The scanner slot in a carrier robot's nose needs a roof that keeps dirt and fingers out of the body above. Positions are from the robot's middle on the floor, y toward the tail.

- The roof's underside is at z 218; the scanner ends at z 216.
- The slot's aluminium back wall, 1.5 thick, is welded under it. Its front face runs straight at y -376 between x ±80, then to x ±276.5, y -230.
- The shell is lowered over it later. Inner faces: x ±278.5, y -458.5, corner radius 70.5.
- A bulkhead with its front face at y -302 offers two M4 threads at x ±88, z 232.
- Frame walls at x 138 to 140 come forward to y -307 at this height, and pass over the roof at z 223.5.
- Hands reach the cut edges. The shop's tumbler takes sheet up to 300 long.
- Load: a hand's push. Quantity: 300 a year.

Since the back wall is aluminium, the roof is 1.5 mm 5052 as well and can be welded to it. The blank is laser cut, with one fold.

The outline follows the shell 1.5 mm inside it, which makes the plate 554 wide with R69 corners. The shell then passes without scraping.

At the back a flange, 210 wide and 22 high, turns up against the bulkhead. Two 4.5 mm holes in it meet the M4 threads 14 mm above the underside. Beside the flange the edge steps forward to y -310 and so clears the frame walls by 3 mm. Farther out it slopes back behind the slot's wall to y -222, which leaves a ledge for the weld. The plate's top is at 219.5, 4 mm under the frame walls' overhang.

At 554 mm it is too long for the tumbler, so the outline is brushed to a 0.3 mm break on both faces.

CAD program (CadQuery, mm):

```python
"""Slot ceiling. Z = 0 is its underside, 218 above the floor; X and Y are the robot's."""

import cadquery as cq

CLEAR = {3: 3.4, 4: 4.5, 5: 5.5, 6: 6.6, 8: 9}  # ISO 273 clearance holes
EDGE_BREAK = 0.3
LENGTH, WIDTH, CORNER = 920, 560, 72
SKIN = 1.5
IN_X, IN_Y, IN_R = WIDTH / 2 - SKIN, LENGTH / 2 - SKIN, CORNER - SKIN
SHELL_PLAY = 1.5  # between the shell and the edges of the plates inside it
SLOT_END = -230
WALL_T = 2
WALL_X = 138
BULKHEAD_Y = 300
LINER_FLANGE, LINER_LIP, LINER_SCREW_X, LINER_SCREW_UP = 210, 22, 88, 14
SIDES = (-1, 1)  # the robot's right, its left


def flange(plate, at, width, height, t):
    """Folds a flange up from the +Y edge of a plate. at: the middle of the corner that the two outer faces would make."""
    room = cq.Workplane("XY", origin=at).rect(width, 6 * t).extrude(t)
    reliefs = cq.Workplane("XY", origin=at).rarray(width + t, 1, 2, 1).slot2D(7 * t, t, 90).extrude(t)
    bend = (
        cq.Workplane("YZ", origin=at)
        .moveTo(-3 * t, 0)
        .lineTo(-2 * t, 0)
        .tangentArcPoint((0, 2 * t), relative=False)
        .lineTo(0, height)
        .lineTo(-t, height)
        .lineTo(-t, 2 * t)
        .tangentArcPoint((-2 * t, t), relative=False)
        .lineTo(-3 * t, t)
        .close()
        .extrude(width / 2, both=True)
    )
    return plate.cut(room).cut(reliefs).union(bend)


def break_edges(sheet, t):
    """Breaks the cut edges of a sheet on both faces. The laser cuts the piece as it is before this."""

    def across(e):
        return e.geomType() == "LINE" and abs(e.Length() - t) < 0.001

    cut_faces = sheet.faces().filter(lambda f: any(across(e) for e in f.Edges()))
    return cut_faces.edges().filter(lambda e: not across(e)).chamfer(EDGE_BREAK)


def slot_plate():
    """The lidar slot's floor and ceiling, with wings behind the back wall."""
    back = -BULKHEAD_Y - WALL_T
    side, front = IN_X - SHELL_PLAY, -(IN_Y - SHELL_PLAY)
    half = [
        (LINER_FLANGE / 2 + 12, back),
        (LINER_FLANGE / 2 + 12, back - 8),
        (WALL_X + 16, back - 8),
        (IN_X - 8, SLOT_END + 8),
        (side, SLOT_END + 8),
        (side, front),
    ]
    return (
        cq.Workplane("XY")
        .polyline(half + [(-x, y) for x, y in reversed(half)])
        .close()
        .extrude(SKIN)
        .edges("|Z")
        .edges("<Y")
        .fillet(IN_R - SHELL_PLAY)
    )


brushed = True

fold = (0, -BULKHEAD_Y - WALL_T, 0)
ceiling = flange(slot_plate(), fold, LINER_FLANGE, LINER_LIP, SKIN)
if brushed:
    ceiling = break_edges(ceiling, SKIN)

# the screw holes are covered by screw heads, and keep their edges
screw_holes = (
    cq.Workplane("XZ", origin=fold)
    .pushPoints([(s * LINER_SCREW_X, LINER_SCREW_UP) for s in SIDES])
    .circle(CLEAR[4] / 2)
    .extrude(SKIN)
)

result = ceiling.cut(screw_holes)
```
